- Closes the top of a lifting mast, carries its chain idler and holds a box beside it.
- Datum: mast's rear face (x forward), middle plane (y), post tops (z).
- Posts: two steel channels, 55 deep, 3 mm webs, outer faces at y ±94.
- Between them a 6 mm cross plate on edge, x 33 to 39, ends level with their tops.
- Idler bracket: stands on two M8 bolts at x 15, y ±35, height adjustable. They press down with 1,930 N together at rated pull, 3,860 N at peak.
- One chain strand passes at x 51.6. It is 12 mm thick, its pins reach y ±10, and 5 mm beyond them must stay free.
- Side box: its wall lies at y 108, with M6 holes at x 26, z 30 and 82. It hangs 50 N about 150 mm further out.
- Wash-down. 30 a year.

A 6 mm S235 plate, laser-cut, is welded across both posts and folded up on the far side, so one piece serves idler and box. The upright leg's outer face is at y 108 and it has two 6.6 mm holes. The box's 7.5 Nm gives only 23 N/mm² there.

The idler's bolts screw into M8 threads in the plate, so nuts above can set the bracket's height. The chain's slot is 30 mm wide and opens to the front edge. An M4 thread sits near the near end.

The slot leaves 42 mm of plate. At rated pull each bolt's 965 N acts 57.5 mm from a post's web: 55 Nm on 252 mm³, or 220 N/mm² with free ends. Peak pull would double that, past yield. There the plate depends on its welded ends and the cross plate beneath, so it must be load-tested.

CAD program (CadQuery, mm):

```python
"""Mast cap, drawn in the whole machine's coordinates: the brief's datum lies at x 305, y 0, z 1640."""

import cadquery as cq

SIDES = (-1, 1)
CLEAR = {3: 3.4, 4: 4.5, 5: 5.5, 6: 6.6, 8: 9, 10: 11}  # ISO 273 medium
chain_reach, chain_room = 10, 5  # from a chain's middle to the pin ends of its connecting link, and the room left beyond them
plate_t = 6
plate_r = 8
post_x = 305
post_w = 55
post_y = 94
post_top = 1640
chain_x = 320
bracket_bolt_y = 35
cap_screw = (321, -80)
hood_box = (212, 358, 108, 301, 1645, 1740)  # the folded box over the drag chain: x, y and z from and to
hood_box_bolts = [(331, 1670), (331, 1722)]

chain_way = chain_reach + chain_room

y, z = hood_box[2], post_top
wall_top = hood_box[5] - 3
bend = plate_r + plate_t  # outside radius of the fold

plan = cq.Workplane("XY", origin=(0, 0, post_top))
wall = cq.Workplane("XZ", origin=(0, hood_box[2], 0))

# The folded sheet
body = (
    cq.Workplane("YZ", origin=(post_x, 0, 0))
    .moveTo(-post_y, z)
    .lineTo(y - bend, z)
    .tangentArcPoint((y, z + bend), relative=False)
    .lineTo(y, wall_top)
    .lineTo(y - plate_t, wall_top)
    .lineTo(y - plate_t, z + bend)
    .tangentArcPoint((y - bend, z + plate_t), relative=False)
    .lineTo(-post_y, z + plate_t)
    .close()
    .extrude(post_w)
)

# The chain's way through the edge
notch = (
    cq.Workplane("XY", origin=(347, 0, post_top))
    .box(380 - 347, 2 * chain_way, plate_t, centered=(False, True, False))
    .edges("|Z")
    .fillet(4)
)

result = (
    body.cut(notch)
    .copyWorkplane(plan)
    .pushPoints([(chain_x, s * bracket_bolt_y) for s in SIDES])
    .circle(8 / 2)
    .cutBlind(plate_t)
    .copyWorkplane(plan)
    .pushPoints([cap_screw])
    .circle(4 / 2)
    .cutBlind(plate_t)
    .copyWorkplane(wall)
    .pushPoints(hood_box_bolts)
    .circle(CLEAR[6] / 2)
    .cutBlind(plate_t)
)
```
